Two mast uprights of a pallet stacker need joining low down, 270 mm above the floor, to keep them parallel. Their front faces lie in one plane and run from 321 to 362 mm either side of the truck's middle. The part lies on those faces. An electrics panel goes on its front with M6 screws at ±330 mm, which reach 12 mm past the panel's back. Two sheet covers go on its back, between the uprights, with M6 screws at ±97 and ±271 mm that reach 10 mm in. All the screws are at the 270 mm height. The panel weighs about 30 kg and steadies a 60 kg battery that stands on a floor below; three such levels share this. The truck is used indoors, and 200 are built a year.

A flat bar across the uprights' front faces does this job, so I laser-cut it from 15 mm S355 and weld it on. It is 700 mm long and overlaps each upright by 29 mm. That leaves a 12 mm step on the upright's face for the weld at each end.

The thickness comes from the panel's screws. They reach 12 mm in, and at ±330 there is an upright right behind the hole, so 15 mm keeps their ends clear of it. At that position the panel's load also passes straight into the uprights and hardly bends the tie.

All six holes are tapped M6 through the plate in one row, at the middle of its 60 mm height. The covers' screws come from behind and the panel's from the front, so neither needs nuts in a closed space.

CAD program (CadQuery, mm):

```python
"""Low tie."""

import cadquery as cq

NEAR, FAR = SIDES = (1, -1)
MAST_HALF = 362
MAST_DEEP = 121
TIE_T, TIE_Z, TIE_H = 15, (270, 480), 60
TIE_SCREW_X = 330
BAY_COVER_X = 184
BAY_COVER_FOOT = 87

BULKHEAD_SCREWS = [(s * TIE_SCREW_X, 0) for s in SIDES]
BAY_SCREWS = [(s * BAY_COVER_X + k * BAY_COVER_FOOT, 0) for s in SIDES for k in SIDES]

low = (
    cq.Workplane("XZ", origin=(0, -MAST_DEEP, TIE_Z[0]))
    .rect(2 * (MAST_HALF - 12), TIE_H)
    .extrude(TIE_T)
    .edges("|Y")
    .fillet(4)
    .faces("<Y")
    .workplane(centerOption="CenterOfBoundBox")
    .pushPoints(BULKHEAD_SCREWS + BAY_SCREWS)
    .hole(6)
)

result = low
```
